- The cap closes the oil filler of a small diesel, and shows whether there is enough oil.
- Filler: a through hole tapped M20 x 2.5, with a 17.5 mm bore inside the thread. It opens in a machined face 31 across and points 25 degrees above the horizontal.
- Seal: an O-ring 19 x 2.5 lies between that face and the cap.
- The oil level to be checked crosses the filler's axis 62 mm below the face.
- It is opened and closed by bare hand, without tools, at every oil check.
- Inside there is oil mist and splash at about 100 °C. Outside there is building dust, under a canopy.
- 3,000 engines a year, one cap each.

Thread, grip and dipstick are one moulding in glass-filled PA6, which stands hot oil and leaves nothing to assemble but the O-ring. The mould parts along the cap's axis, so its halves form the thread and open without unscrewing. A slide from below forms the hollow and the dipstick.

- **Seal:** a 19 mm neck centres the O-ring. The 29 mm flange fits on the 31 mm face and squeezes the ring from 2.5 to 2, or 20 %.
- **Thread:** it reaches 12 mm into the filler. A 13 mm hollow inside it keeps the wall near 3 mm, like the top, so that thick plastic doesn't sink.
- **Grip:** a wing 26 wide, 18 high and 3.6 thick, for finger and thumb.
- **Dipstick:** a flat blade that ends 62 below the face. It grows from 1.8 x 5.8 at the tip to about 3.1 x 7.1 at the root, so that it leaves the slide, and still passes the 17.5 mm bore.

CAD program (build123d, mm):

```python
"""Oil cap."""

from math import acos, atan2, cos, degrees, dist, radians, sin, tan
from build123d import *

ADD = Mode.ADD
CUT = Mode.SUBTRACT


def polar(r, angle, about=(0, 0)):
    return about[0] + r * cos(radians(angle)), about[1] + r * sin(radians(angle))


def corners(w, h, about=(0, 0)):
    return [(about[0] + i * w / 2, about[1] + j * h / 2) for i, j in ((1, -1), (1, 1), (-1, 1), (-1, -1))]


def joined(arcs):
    """The face inside a chain of arcs (start, middle, end) and points, with straight lines between them."""
    edges = []
    for arc, following in zip(arcs, arcs[1:] + arcs[:1]):
        if len(arc) > 1:
            edges.append(Edge.make_three_point_arc(*arc) if len(arc) == 3 else Edge.make_line(*arc))
        if (Vector(arc[-1]) - Vector(following[0])).length > 1e-6:
            edges.append(Edge.make_line(arc[-1], following[0]))
    face = Face(Wire(edges))
    return face if face.normal_at().Z > 0 else -face


def corner_arc(before, corner, after, r):
    a, b = (before - corner).normalized(), (after - corner).normalized()
    half = acos(a.dot(b)) / 2
    return corner + a * (r / tan(half)), corner + (a + b).normalized() * (r / sin(half) - r), corner + b * (r / tan(half))


def corner_cut(before, corner, after, size):
    if size > 0:
        return corner_arc(before, corner, after, size)
    return [corner - (p - corner).normalized() * size for p in (before, after)] if size else [corner]


def corner_cuts(points):
    p = [Vector(q[0], q[1]) for q in points]
    return [corner_cut(p[k - 1], p[k], p[(k + 1) % len(p)], sum(q[2:])) for k, q in enumerate(points)]


def outline(*points):
    """A polygon; a third number rounds that corner, or chamfers it if negative."""
    return joined(corner_cuts(points))


def belt(circles, inset=0):
    """The outline that runs anticlockwise round circles (u, v, r); a negative r is a hollow corner."""
    cs = [((u, v), r - inset) for u, v, r in circles]
    normals = [degrees(atan2(b[1] - a[1], b[0] - a[0]) - acos((ra - rb) / dist(a, b))) for (a, ra), (b, rb) in zip(cs, cs[1:] + cs[:1])]
    arcs = []
    for k, (centre, r) in enumerate(cs):
        turn = (normals[k] - normals[k - 1]) % 360 - (360 if r < 0 else 0)
        arcs.append([polar(r, normals[k - 1] + turn * f, centre) for f in (0, 0.5, 1)])
    return joined(arcs)


def box_circles(w, h, r, about=(0, 0)):
    return [(*p, r) for p in corners(w - 2 * r, h - 2 * r, about)]


def turned(profile, plane=Plane.XY, mode=ADD):
    """Revolves a profile of (radius, height) about the plane's normal."""
    add(plane * Solid.revolve(Plane.XZ * outline(*profile), 360, Axis.Z), mode=mode)


def level_edges(solid, z):
    return [e for e in solid.edges() if all(abs(e.position_at(f).Z - z) < 1e-4 for f in (0, 0.5, 1))]


def drafted(plane, circles, root, tip, draft=1.5, edge=0):
    """A cast boss or core between two heights over a plane; it has its size at the tip and widens toward the root."""
    grow = abs(tip - root) * tan(radians(draft))
    if len(circles) == 1:
        u, v, r = circles[0]
        return plane * Pos(u, v) * Solid.revolve(Plane.XZ * outline((0, root), (r + grow, root), (r, tip, edge), (0, tip)), 360, Axis.Z)
    block = Solid.make_loft([Pos(0, 0, z) * belt(circles, inset).outer_wire() for z, inset in ((root, -grow), (tip, 0))], True)
    return plane * (block.fillet(edge, level_edges(block, tip)) if edge else block)


def draft_z(circles, root, tip, draft=1.5, edge=0):
    return drafted(Plane.XY, circles, root, tip, draft, edge)


def parted(plane, circles, half, draft=5, edge=1.5):
    """The two halves of a forged or cast body that has its size on the parting plane."""
    tips = [(u, v, r - half * tan(radians(draft))) for u, v, r in circles]
    return [drafted(plane, tips, 0, s * half, draft, edge) for s in (-1, 1)]


CAP_SEAL = 2  # O-ring 19 x 2.5, squeezed under the flange


def oil_cap_core():
    return draft_z([(0, 0, 6.5)], -12.4, 2, 1, 1)


with BuildPart() as cap:
    turned([(0, -12.4), (10, -12, -1), (10, 0.4), (9.5, 0.6), (9.5, CAP_SEAL), (14.5, CAP_SEAL + 0.1), (14.5, 4.7), (0, 5)])  # thread M20 x 2.5
    add(oil_cap_core(), mode=CUT)
    add(parted(Plane.YZ, box_circles(26, 20, 2, (0, 13)), 1.8, 1, 1))  # wing
    add(draft_z([(0, -2, 0.9), (0, 2, 0.9)], 2, -62, 0.6))  # dipstick

result = cap.part
```
